Inside the camera head's turning column, one plate must hold the pan gearmotor and a slip ring. All positions are from the pan axis, as (x, y).

- Two pillars, 9.5 across, at (±47.1, 22.0) carry the plate; M4 screws run down through them.
- The gearmotor stands on top at (0, 43.5), shaft down. It has a pilot of 12, 3 long, and M3 threads at 14 to each side in x.
- The slip ring stands on top at (0, 0): pilot of 22, 2.5 long, and M3 screws, 8 long under a 4 mm flange, at (±21, 0).

A fixed gear ends 3 below the plate, and nothing may touch it. The column's bore is 133. The pinion pushes with up to 267 N. The housing is sealed but can sweat. Twenty a year.

Everything sits on one level, so a flat plate will do. I take stainless 304 because of the damp, 3 mm thick. That gives the slip ring's M3 screws one diameter of thread, and their tips still pass about 2 above the gear.

The outline is drawn tight round the four stations: a radius of 19 at motor and slip ring, 8 at the pillars. Its farthest point is 62.5 from the pan axis, inside the column's 66.5.

The motor's pilot has a hole of 12.4, with 3.4 holes for its screws. The slip ring's hole is 22.4, close enough to keep the ring near the axis. The pillar holes are 4.5. The plate is laser-cut, and the two M3 holes are tapped in a jig. There are no folds, so motor and ring stand square on the same face.

The model, in CadQuery:

```python
"""Pan motor plate. The origin lies on the gearmotor's axis, in the plate's underside; the pan axis is at (0, -43.5)."""

from math import acos, atan2, cos, degrees, hypot, radians, sin
import cadquery as cq

PANEL = 3.04
CLEAR = {3: 3.4, 4: 4.5, 5: 5.5, 6: 6.6, 8: 9, 10: 11, 12: 13.5, 16: 17.5, 20: 22}
SIDES = (-1, 1)
PTZ_MODULE = 1.5
PTZ_WHEEL = 40
PTZ_PINION = 18
PTZ_CENTRES = PTZ_MODULE * (PTZ_WHEEL + PTZ_PINION) / 2


def polar(r, angle):
    return r * cos(radians(angle)), r * sin(radians(angle))


def round_wheels(wheels):
    """The straights of a band round circles (x, y, r) that are listed anticlockwise: start, end and outward angle of each."""
    runs = []
    for (x0, y0, r0), (x1, y1, r1) in zip(wheels, [*wheels[1:], wheels[0]]):
        out = degrees(atan2(y1 - y0, x1 - x0) - acos((r0 - r1) / hypot(x1 - x0, y1 - y0)))
        (start,), (end,) = moved([polar(r0, out)], (x0, y0)), moved([polar(r1, out)], (x1, y1))
        runs.append((start, end, out))
    return runs


def band(wheels):
    """The outline of a band round circles (x, y, r)."""
    runs = round_wheels(wheels)
    outline = cq.Workplane("XY").moveTo(*runs[0][0])
    for (_, end, out), (following, _, turned), (x, y, r) in zip(runs, [*runs[1:], runs[0]], [*wheels[1:], wheels[0]]):
        (middle,) = moved([polar(r, out + (turned - out) % 360 / 2)], (x, y))
        outline = outline.lineTo(*end).threePointArc(middle, following)
    return outline.close()


def moved(spots, by):
    return [(u + by[0], v + by[1]) for u, v in spots]


PAN_PILLARS = [polar(52, a) for a in (25, 155)]
SLIP_D = 22
SLIP_SCREWS = [(-21, 0), (21, 0)]


def make_pan_motor_plate():
    axis = (0, -PTZ_CENTRES)
    pillars = moved(PAN_PILLARS, axis)
    return (
        band([(*pillars[0], 8), (0, 0, 19), (*pillars[1], 8), (*axis, 19)])
        .extrude(PANEL)
        .faces(">Z")
        .workplane(origin=(0, 0, 0))
        .pushPoints([(0, 0)])
        .hole(12.4)
        .pushPoints([(s * 14, 0) for s in SIDES])
        .hole(CLEAR[3])
        .pushPoints(pillars)
        .hole(CLEAR[4])
        .pushPoints([axis])
        .hole(SLIP_D + 0.4)
        .pushPoints(moved(SLIP_SCREWS, axis))
        .hole(3)
    )


result = make_pan_motor_plate()
```
